Design the hub of a driven cart wheel. All positions run outward from the outer face of the axle bearing's inner ring.

- A spacer ring, 30 mm outside, fills 0 to 4.
- The axle is 25 mm in diameter and ends at 40, with an M10 thread in its end. Its key, 8 × 7 × 25 mm, is centred at 24.
- The bearing housing's screw heads reach 12, at radii from 33 to 47 mm.
- A polyurethane tread, 104 mm inside and 40 mm wide, is bonded on from 15 to 55.
- A retaining cap, 42 mm across and 7 mm thick, goes on the outer end and must not stand out past the tread.

The wheel carries 3.6 kN and passes up to 44 N m. It has to run true and stay tight on the axle. Annual quantity: 800.

C45 bar is turned, with rim, dish and bore cut in one chucking so that the tread runs true to the axle. The keyway is broached.

The rim spans 15 to 55, 3 mm clear of the housing's screw heads. A boss of 42 mm passes inside those heads and reaches in to the spacer at 4. Over the keyway's corners it keeps 4.7 mm of wall.

The outer side is dished 14 mm deep and 88 mm wide, which sinks the cap within the rim. The hub's face there is at 41, 1 mm beyond the axle's end. The screw therefore clamps the hub against spacer and bearing, and not the cap against the axle.

At 44 N m the key pushes with 3.5 kN on 17 × 3 mm of hub, or 69 MPa.

CAD program (CadQuery, mm):

```python
"""Drive hub. z points outward from the rim's inner face, which lies at 15 in the brief."""

import cadquery as cq

EDGE = 0.5  # lead-in chamfer
B6205 = (25, 52, 15, 33.6)
B22205 = (25, 52, 23, 30)
KEY = {20: (6, 6, 3.5, 2.8), 25: (8, 7, 4, 3.3), 30: (8, 7, 4, 3.3), 32: (10, 8, 5, 3.3), 35: (10, 8, 5, 3.3)}
WHEEL_D = 120
WHEEL_W = 40
WHEEL_X = 416
TYRE_T = 8
SHOULDER_X = 378
HUB_D, HUB_DISH_D, HUB_DISH, HUB_BOSS_D = WHEEL_D - 2 * TYRE_T, 88, 14, 42
WHEEL_SPACER = (25.1, B22205[3], 4)  # bore, outside, length


def half_section(points):
    """Radius and height, for a revolve about z."""
    return cq.Workplane("XZ").polyline(points).close()


BORE_R = B6205[0] / 2
BEARING_OUT = SHOULDER_X + B22205[2]
HUB_RIM = [(HUB_D / 2 - EDGE, 0), (HUB_D / 2, EDGE), (HUB_D / 2, WHEEL_W - EDGE), (HUB_D / 2 - EDGE, WHEEL_W)]
HUB_IN, HUB_FACE = BEARING_OUT + WHEEL_SPACER[2] - WHEEL_X, WHEEL_W - HUB_DISH
DRIVE_HUB_OUTSIDE = [(HUB_BOSS_D / 2 - EDGE, HUB_IN), (HUB_BOSS_D / 2, HUB_IN + EDGE), (HUB_BOSS_D / 2, 0), *HUB_RIM]
DRIVE_HUB_INSIDE = [
    (BORE_R + EDGE, HUB_IN),
    (BORE_R, HUB_IN + EDGE),
    (BORE_R, HUB_FACE),
    (HUB_DISH_D / 2 - 4, HUB_FACE),
    (HUB_DISH_D / 2, HUB_FACE + 4),
    (HUB_DISH_D / 2, WHEEL_W),
]

hub = half_section(DRIVE_HUB_OUTSIDE + DRIVE_HUB_INSIDE[::-1]).revolve(360, (0, 0, 0), (0, 1, 0))
keyway = cq.Workplane("XY").box(BORE_R + KEY[25][3], KEY[25][0], 2 * WHEEL_W, centered=(False, True, True))

result = hub.cut(keyway)
```
